The side frame of a large flatbed cutting machine has a lower and an upper longitudinal beam. This part joins them and also takes the end of a cross member.

Datum: top of the lower beam, z = 0, on its centre line.
- Both beams are steel hollow sections 100 mm wide. The upper one's underside is at z = 360 mm. The part is welded to both.
- The cross member's end plate lies against the inner sides of beam and part, in one plane 50 mm from the centre line. Two M8 x 25 screws enter the part there at z = 235 mm, 25 mm either side of its middle. They first pass 13.5 mm of plate and shim, and there is no access for nuts.
- Loads: 3 kN down; 230 N along the beams, reversing, as the machine's bridge accelerates.
- Indoors, painted. 480 a year.

The loads are small. A 100 x 100 mm tube carries 3 kN at about 1 MPa, and 230 N along the beams moves its top by roughly a micrometre. The joints decide the section.

I take 100 mm square tube in S235, because its side then lies flush with both beams and the end plate bears flat. The wall is 8 mm, so that each M8 screw finds a full diameter of thread in it. The screws reach 11.5 mm past the shim and end in the hollow. A thinner wall would give them less thread, or need inserts.

The tube is sawn square to 360 mm. The two holes are drilled and tapped through one wall only, at 235 mm from the foot and 50 mm apart. Nothing else is machined.

The beams' long edges are rounded, so the tube's inner and outer sides don't touch them. At each end I weld only the other two sides, which lie across the beams' flats. Two fillets 60 mm long with a 4 mm throat carry 3 kN at about 6 MPa. The inner side must stay free of weld, because the end plate crosses the upper joint and a bead there would hold it off.

The part in FreeCAD (millimetres):

```python
"""Post."""

import FreeCAD as App
import Part
from FreeCAD import Vector

X = Vector(1, 0, 0)
FRAME_W = 100
TOP_BEAM_Z = (540, 700)
TOP_BEAM_WALL = 8
SILL_Z = (100, 180)
CROSS_BOLT_Y, CROSS_BOLT_Z = (-25, 25), (415, 625)


def hole(shape, points, d, depth, way):
    """Plain holes, or threads through a wall at their major diameter."""
    return shape.cut([Part.makeCylinder(d / 2, depth, Vector(*point), way) for point in points])


def rounded(w, h, r, length):
    box = Part.makeBox(w, h, length, Vector(-w / 2, -h / 2, 0))
    upright = [e for e in box.Edges if e.BoundBox.ZLength > length / 2]
    return box.makeFillet(r, upright)


def box_tube(w, h, wall, length):
    """Rectangular hollow section, with corners of twice the wall."""
    outer = rounded(w, h, 2 * wall, length)
    inner = rounded(w - 2 * wall, h - 2 * wall, wall, length)
    return outer.cut(inner)


post = box_tube(FRAME_W, FRAME_W, TOP_BEAM_WALL, TOP_BEAM_Z[0] - SILL_Z[1])
post = hole(post, [(-FRAME_W / 2, y, CROSS_BOLT_Z[0] - SILL_Z[1]) for y in CROSS_BOLT_Y], 8, TOP_BEAM_WALL, X)

result = post
Part.show(result)
```
